We need the ring that sits between a servo motor's flange and its stator stack, around the front coil ends. Take the flange's rear face as z = 0; the stack's face lies 9.5 mm behind it.

- Flange spigot: 73.97 mm, 2 mm long.
- Stack: 79 mm square outside, with a 74 mm bore 1.5 mm deep.
- Coil ends: out to radius 34.9 mm, standing 6 mm ahead of the stack's face.
- Four M4 tie bolts on an 84 mm circle, at 58° and every 90° on; a 4 mm dowel at 212° on the same circle.
- M5 mounting screws at x, y = ±31.8 mm; their heads are 8.5 mm.

It passes on 6.8 N m at peak and must keep flange and stack within 0.03 mm of one axis. The motor is IP55, and sealant goes in both joints. Quantity: 3,000 a year.

The ring has to centre two neighbours and leave room for the coils, so its diameters are nearly settled; what remains is how to make it. I die-cast it in A380 and turn both sides, because the two spigot joints need a truth that a casting doesn't have.

The front recess is 73.94 mm and 2.4 deep, so the flange seats on its face and not on its spigot's end. The rear spigot is 74.03 mm and 1.3 long, again short of the bottom. Both joints are light press fits. With 0.03 mm of play instead, each could shift 0.015 mm, which would use up the 0.03 allowed and leave nothing for the offset between recess and spigot, which are turned from opposite sides: 0.01 mm there would already make 0.04. I hold both diameters to ±0.015 mm and ask the designers of flange and stack to hold the 73.97 mm spigot and the 74 mm bore as closely, so the parts overlap by 0 to 0.06 mm. That strains the aluminium to 58 N/mm² at most as fitted, and to about 115 when the motor is 80 K warmer and the rear spigot outgrows the steel stack by another 0.06 mm. A380 yields at about 160. The tie bolts draw the joints home. Neither joint can then shift, and the whole 0.03 is left for that offset; to keep within it, the ring is held by the first side's turned diameter while the second is turned.

The bore tapers from 72 to 71 mm as casting draft and clears the coil ends by 0.6 mm at its narrow end. The outside follows the stack's square with 1° of draft. Its corners are notched to a 5 mm radius around the mounting screws. The wall beside the recess is about 2.4 mm, and about 1.5 mm is left outside the tie bolts' holes. Tie bolts get 4.5 mm holes and the dowel 4.1, drilled in a jig, and the ring is painted with its turned faces masked, because a coat there would spoil the fits.

The part in FreeCAD (millimetres):

```python
"""Winding frame."""

import math
import FreeCAD as App
import Part
from FreeCAD import Vector


def polar(radius, angle):
    return radius * math.cos(math.radians(angle)), radius * math.sin(math.radians(angle))


CLEAR = {2: 2.4, 2.5: 2.9, 3: 3.4, 4: 4.5}
TIE_CIRCLE, TIE_ANGLE = 84, 58
TIE_HOLES = [polar(TIE_CIRCLE / 2, TIE_ANGLE + 90 * k) for k in range(4)]
DOWEL_AT = polar(TIE_CIRCLE / 2, 270 - TIE_ANGLE)
DOWEL_D = 4
SPIGOT_D, RECESS_D, ROOM_D = 74.03, 73.94, 71  # light press fits, both +-0.015, centre flange, frame and stack on each other
SPIGOT_R = SPIGOT_D / 2
SPIGOT_CHAMFER = 0.3
FLANGE_SPIGOT_H = 2
BODY_W, NOTCH_AT, NOTCH_R, BODY_EDGE_R = 79, 26.8, 5, 1
FRAME_L = 9.5
BODY_DRAFT = 1
STACK_SPIGOT_H = 1.3


def turned(*points):
    """A ring or disc about z from its half section: (radius, z)."""
    corners = [Vector(r, 0, z) for r, z in points]
    section = Part.Face(Part.makePolygon(corners + corners[:1]))
    return section.revolve(Vector(0, 0, 0), Vector(0, 0, 1), 360)


def motor_section(z, inset=0):
    """The outline at height z, a square with notched corners, moved inwards by inset."""
    side, notch = BODY_W / 2 - inset, NOTCH_AT - inset
    edge_r, notch_r = BODY_EDGE_R - inset, NOTCH_R + inset
    edge_mid = edge_r * (1 - math.sqrt(0.5))
    notch_mid = notch_r * (1 - math.sqrt(0.5))
    quarter = [
        (side, edge_r - notch),
        (side, notch - edge_r),
        (side - edge_mid, notch - edge_mid),
        (side - edge_r, notch),
        (notch + notch_r, notch),
        (notch + notch_mid, notch + notch_mid),
        (notch, notch + notch_r),
        (notch, side - edge_r),
        (notch - edge_mid, side - edge_mid),
        (notch - edge_r, side),
    ]
    edges = []
    for k in range(4):
        turn = App.Rotation(Vector(0, 0, 1), 90 * k)
        p = [turn.multVec(Vector(x, y, z)) for x, y in quarter]
        for i in (0, 3, 6):
            edges.append(Part.LineSegment(p[i], p[i + 1]).toShape())
            edges.append(Part.Arc(p[i + 1], p[i + 2], p[i + 3]).toShape())
    return Part.Wire(edges)


def frame_body():
    """The ring round the front coil ends, without its recess and holes."""
    inset = FRAME_L * math.tan(math.radians(BODY_DRAFT))
    body = Part.makeLoft([motor_section(-FRAME_L), motor_section(0, inset)], True, True)
    spigot, tip, c = SPIGOT_R, -FRAME_L - STACK_SPIGOT_H, SPIGOT_CHAMFER
    body = body.fuse(turned((0, -FRAME_L), (spigot, -FRAME_L), (spigot, tip + c), (spigot - c, tip), (0, tip)))
    body = body.removeSplitter()
    return body.cut(turned((0, 0), (ROOM_D / 2 + 0.5, 0), (ROOM_D / 2, tip), (0, tip)))


FRAME_RECESS = [(RECESS_D / 2 + 0.3, 0), (RECESS_D / 2, -0.3), (RECESS_D / 2, -FLANGE_SPIGOT_H - 0.4)]
DOWEL_HOLE_D = DOWEL_D + 0.1

frame = frame_body()
frame = frame.cut(turned((0, 0), *FRAME_RECESS, (0, FRAME_RECESS[-1][1])))
for x, y in TIE_HOLES:
    frame = frame.cut(Part.makeCylinder(CLEAR[4] / 2, FRAME_L + 2, Vector(x, y, -FRAME_L - 1)))
x, y = DOWEL_AT
frame = frame.cut(Part.makeCylinder(DOWEL_HOLE_D / 2, FRAME_L + 2, Vector(x, y, -FRAME_L - 1)))

result = frame
Part.show(result)
```
